A partition is needed between a 30 W, 13.56 MHz coil and the electronics that drive it. It must keep the field in, carry the boards and let cooling air through, about 30 m³/h in all.

Datum: front wall's inner face (depth) and floor (height). Rear wall at 251, lid's underside at 265.5. M4 studs, all in one upright plane, stand on both walls at heights 49.5 and 189.5, and on the floor at depths 80.5 and 170.5. Lid screws, M4, same plane: depths 26.5, 92.5, 158.5, 224.5. An M8 sensor points up in that plane at depth 58.5.

The boards' near faces lie 17.5 from the plane, the coil 28 on the other side. Board posts (depth, height): 56.5/166.5 by 51.5/121.5, and 46.5/156.5 by 140.5/206.5. On the coil's side: tuner studs (199,213.5), (199,247.5); capacitor M4 (119.5,232.5). Leads cross at (62.5,60.5), (28.5,226.5), (236.5,169.5), (236.5,250.5).

Aluminium, because the coil drives currents in whatever faces it, and steel's higher surface resistance would turn more of them into heat. The sheet is 1.5 mm 5052, laser-cut and left bare so that every joint conducts.

Four 18 mm flanges fold toward the coil. They reach the stud plane, 11 from the sheet's far face, and bond the shield to floor, both walls and lid. The stud holes are 5 mm, since M4 studs on three different sheets never line up exactly. The upper flange holds four pressed-in nuts for the lid and the sensor's 8.3 hole.

Air passes through fifteen slots, 4 x 40, behind the boards. Together they open 2,350 mm², so even the full 30 m³/h goes through at about 3.5 m/s. Leads cross in four 12 mm holes with grommets. The boards stand on pressed-in posts.

CAD program (FreeCAD, mm):

```python
"""Shield, drawn lying flat.

x is the brief's depth plus 3.5, y its height less 134.5, and z = 0 the face toward the boards.
So DOWN points to the coil, RIGHT to the rear wall and BACK to the lid.
"""

import FreeCAD as App
import Part
from FreeCAD import Vector
import math

DOWN = Vector(0, 0, -1)
RIGHT = Vector(1, 0, 0)
FRONT = Vector(0, -1, 0)
BACK = Vector(0, 1, 0)
DEPTH = 300
VISOR_TOP = 26
SHEET = 1.5
PLATE = 2
BEND_R = 1.5
FLANGE = 18
CORNER_NOTCH = 4.5  # a flange ends this far from the next one's outside
WALL_H = 275
REAR_RECESS = 18  # the cover's overhang guards the pump flange and the sockets
REAR_Y = DEPTH - VISOR_TOP - REAR_RECESS  # the rear panel's outside
FOOT_H = 25
CASE_Z = FOOT_H - SHEET  # lower edge of cover and walls
FLOOR_Z = FOOT_H + SHEET
AXIS_Z = CASE_Z + WALL_H / 2
FRONT_IN, REAR_IN = PLATE + SHEET, REAR_Y - SHEET
MID_Y = (PLATE + REAR_Y) / 2
CLEAR = {2.5: 2.9, 3: 3.4, 4: 4.5}  # ISO 273 clearance holes
CLINCH_HOLE = 5.4
STANDOFF_HOLE = 4.2
BUSH_PLAY, STUD_HOLE = 0.3, 5  # round a threaded bush; over M4 studs that stand far apart
CHAMBER_X = -79
COIL_R = 86
COIL_PITCH = 16
COIL_TURNS = 4.5
COIL_MID_Y = 87
COIL_L = COIL_PITCH * COIL_TURNS
LEAD_REACH = 84  # from the chamber's axis to the lugs' screws
LUG_D = 7
LUG_PALM = 1.5
LUG_X = CHAMBER_X + LEAD_REACH
HOT_Y = COIL_MID_Y + COIL_L / 2
HOT_Z = AXIS_Z + COIL_R - LUG_D / 2  # underside of the lug
SHIELD_X, SHIELD_TOP = 47, 131  # its face toward the coil; its upper flange
SHIELD_OUT = SHIELD_X + SHEET
SHIELD_STUD_X = SHIELD_OUT - 11
SHIELD_WALL_STUDS = [(SHIELD_STUD_X, h) for h in (-85, 55)]
SHIELD_BASE_STUDS = [(SHIELD_STUD_X, MID_Y + side * 45) for side in (-1, 1)]
RF_AT, RF_SIZE = (115, -48), (120, 80)
SUPPLY_AT, SUPPLY_SIZE = (105, 39), (120, 76)
BOARD_MARGIN = 5
RF_FEED_AT = (66, -74)
MOTOR_LEAD_H = 116
GROMMETS, GROMMET_HOLE = [RF_FEED_AT, (32, 92), (REAR_Y - 16, 35), (REAR_Y - 16, MOTOR_LEAD_H)], 12  # RF feed, interlock, gauge, tuning motor
TUNER_L = 46
TUNER_TAB = 18
TUNER_ROD = 17
TUNER_AT, TUNER_Y = (LUG_X + TUNER_ROD, 96), HOT_Y + TUNER_TAB + TUNER_L
YOKE_L = 31
YOKE_HOLES = [(0, -17), (0, 17)]
YOKE_AT = (TUNER_Y + YOKE_L / 2, TUNER_AT[1])
YOKE_STUDS = [(YOKE_AT[0] - x, YOKE_AT[1] + h) for x, h in YOKE_HOLES]
STRAP_RISE = 14
STRAP_Z = HOT_Z + LUG_PALM
TANK_AT = (HOT_Y, STRAP_Z + STRAP_RISE - AXIS_Z)
COVER_SENSOR_AT = (SHIELD_STUD_X, 62)  # in the shield's upper flange, under the cover's magnet
SENSOR_THREAD = 8
SHIELD_BAY_Y = 208  # between the boards and the rear panel
LID_PITCH = 66
LID_YS = [MID_Y + (k - 1.5) * LID_PITCH for k in range(4)]
VENT_W, VENT_L, VENT_PITCH = 4, 40, 9
SHIELD_VENTS = [((SHIELD_BAY_Y, RF_AT[1] + k * (VENT_L + 10)), 5) for k in (-1, 0, 1)]


def corners_of(size, centre=(0, 0)):
    """A board's four mounting holes."""
    return [(centre[0] + i * (size[0] / 2 - BOARD_MARGIN), centre[1] + j * (size[1] / 2 - BOARD_MARGIN)) for i in (-1, 1) for j in (-1, 1)]


def channel(width, legs, thickness, origin, across):
    """The section of a sheet with two folded edges; the web's outside lies on 0."""
    half, outer = width / 2, BEND_R + thickness
    flat = half - outer

    def point(u, v):
        return origin + across * u + Vector(0, 0, v)

    def line(a, b):
        return Part.LineSegment(point(*a), point(*b)).toShape()

    def bend(side, r):
        k = r * math.sqrt(0.5)
        return Part.Arc(point(side * (flat + r), -outer), point(side * (flat + k), k - outer), point(side * flat, r - outer)).toShape()

    inside = half - thickness
    return Part.Face(Part.Wire([
        line((-half, legs), (-half, -outer)),
        bend(-1, outer),
        line((-flat, 0), (flat, 0)),
        bend(1, outer),
        line((half, -outer), (half, legs)),
        line((half, legs), (inside, legs)),
        line((inside, legs), (inside, -outer)),
        bend(1, BEND_R),
        line((flat, -thickness), (-flat, -thickness)),
        bend(-1, BEND_R),
        line((-inside, -outer), (-inside, legs)),
        line((-inside, legs), (-half, legs)),
    ]))


def vents(rows):
    """Rows of upright slots, each given by its middle and their number."""
    slots = []
    r, h = VENT_W / 2, (VENT_L - VENT_W) / 2
    for (row_x, y), count in rows:
        for k in range(count):
            x = row_x + (k - (count - 1) / 2) * VENT_PITCH
            slots.append(Part.Face(Part.Wire([
                Part.LineSegment(Vector(x + r, y - h, 0), Vector(x + r, y + h, 0)).toShape(),
                Part.Arc(Vector(x + r, y + h, 0), Vector(x, y + h + r, 0), Vector(x - r, y + h, 0)).toShape(),
                Part.LineSegment(Vector(x - r, y + h, 0), Vector(x - r, y - h, 0)).toShape(),
                Part.Arc(Vector(x - r, y - h, 0), Vector(x, y - h - r, 0), Vector(x + r, y - h, 0)).toShape(),
            ])))
    return slots


def pierce(places, d, way=DOWN):
    """Holes through the sheet that lies at each place."""
    return [Part.makeCylinder(d / 2, 2 * PLATE, Vector(*at) - way * PLATE, way) for at in places]


SHIELD_POSTS = corners_of(RF_SIZE, RF_AT) + corners_of(SUPPLY_SIZE, SUPPLY_AT)

length, foot = REAR_IN - FRONT_IN, FLOOR_Z - AXIS_Z
high, middle = SHIELD_TOP - foot, Vector(MID_Y, (SHIELD_TOP + foot) / 2, 0)
along, upward = length / 2 - CORNER_NOTCH, high / 2 - CORNER_NOTCH

shield = channel(high, -FLANGE, SHEET, middle - RIGHT * along, BACK).extrude(RIGHT * (2 * along))
shield = shield.fuse(channel(length, -FLANGE, SHEET, middle - BACK * upward, RIGHT).extrude(BACK * (2 * upward)))
shield = shield.removeSplitter()

holes = [slot.extrude(DOWN * SHEET) for slot in vents(SHIELD_VENTS)]
holes += pierce(SHIELD_POSTS, STANDOFF_HOLE)
holes += pierce(GROMMETS, GROMMET_HOLE)
holes += pierce(YOKE_STUDS, 4)
holes += pierce([TANK_AT], CLEAR[4])
holes += pierce([(COVER_SENSOR_AT[1], SHIELD_TOP, COVER_SENSOR_AT[0] - SHIELD_OUT)], SENSOR_THREAD + BUSH_PLAY, BACK)
holes += pierce([(y, h, x - SHIELD_OUT) for y in (FRONT_IN, REAR_IN) for x, h in SHIELD_WALL_STUDS], STUD_HOLE, RIGHT)
holes += pierce([(y, foot, x - SHIELD_OUT) for x, y in SHIELD_BASE_STUDS], STUD_HOLE, FRONT)
holes += pierce([(y, SHIELD_TOP, SHIELD_STUD_X - SHIELD_OUT) for y in LID_YS], CLINCH_HOLE, BACK)

result = shield.cut(holes)
Part.show(result)
```
